A drone's outer wings plug into the centre wing on a tube. This part closes the tube's inner end, guides it in, and gives the locking screw something to bite on.
- Tube: 25 outside, 22 inside, square end; the part is bonded in.
- It slides into a spar with a bore of 25.4, pushed by someone holding a wing 0.85 m long.
- An M5 x 16 screw comes from below through spar and tube, 9 mm from the tube's end. Its head seats on the spar, which is 28 outside.
- The screw must hold 100 N of pull along the tube, and be undone at every transport.
- 120 a year, in sea air.

The tube's wall is 1.5 mm, less than two turns of an M5 thread, and that would strip after a few transports. The thread therefore goes into solid metal behind the wall.

The part is round about one axis, so it is turned from 6061 bar, tapped crosswise in a jig and anodised. A spigot of 21.9 mm leaves 0.05 all round for glue and runs 18 mm into the tube, which puts the screw in its middle. The thread is 15 mm deep. The screw's tip goes about 13 mm into the spigot, so it never bottoms before its head seats.

Outside the tube, a nose of 12 mm keeps the full 25 diameter for half its length, then tapers to 19. That gives 3 mm of lead all round when the wing is offered up by hand.

The model, in CadQuery:

```python
"""Joiner nose."""

import math
import cadquery as cq

JOINER_D = 25
JOINER_WALL = 1.5
NOSE_L, NOSE_SPIGOT, LOCK_AT = 12, 18, 9  # the lock screw passes the joiner's wall into its nose


def tan(degrees):
    return math.tan(math.radians(degrees))


def turned(*profile):
    """A solid of revolution about z, from (radius, z)."""
    return cq.Workplane("XZ").polyline(profile).close().revolve(360, (0, 0), (0, 1))


def tapped(d, pitch, depth):
    """A tapped hole down from the origin, its drilling ending in a drill's point."""
    drill, end = (d - pitch) / 2, -depth - 3 * pitch
    return turned((0, 0), (d / 2, 0), (d / 2, -depth), (drill, -depth), (drill, end), (0, end - drill / tan(59)))


NOSE_SPIGOT_D, NOSE_THREAD = JOINER_D - 2 * JOINER_WALL - 0.1, 15


def make_joiner_nose():
    """Leads the joiner into the spar, and takes the lock screw."""
    r, spigot = JOINER_D / 2, NOSE_SPIGOT_D / 2
    nose = turned((0, -NOSE_L), (r - 3, -NOSE_L), (r, 6 - NOSE_L), (r, 0), (spigot, 0), (spigot, NOSE_SPIGOT - 0.5), (spigot - 0.5, NOSE_SPIGOT), (0, NOSE_SPIGOT))
    lock = tapped(5, 0.8, NOSE_THREAD).rotate((0, 0, 0), (1, 0, 0), -90).translate((0, spigot, LOCK_AT))
    return nose.cut(lock)


result = make_joiner_nose()
```
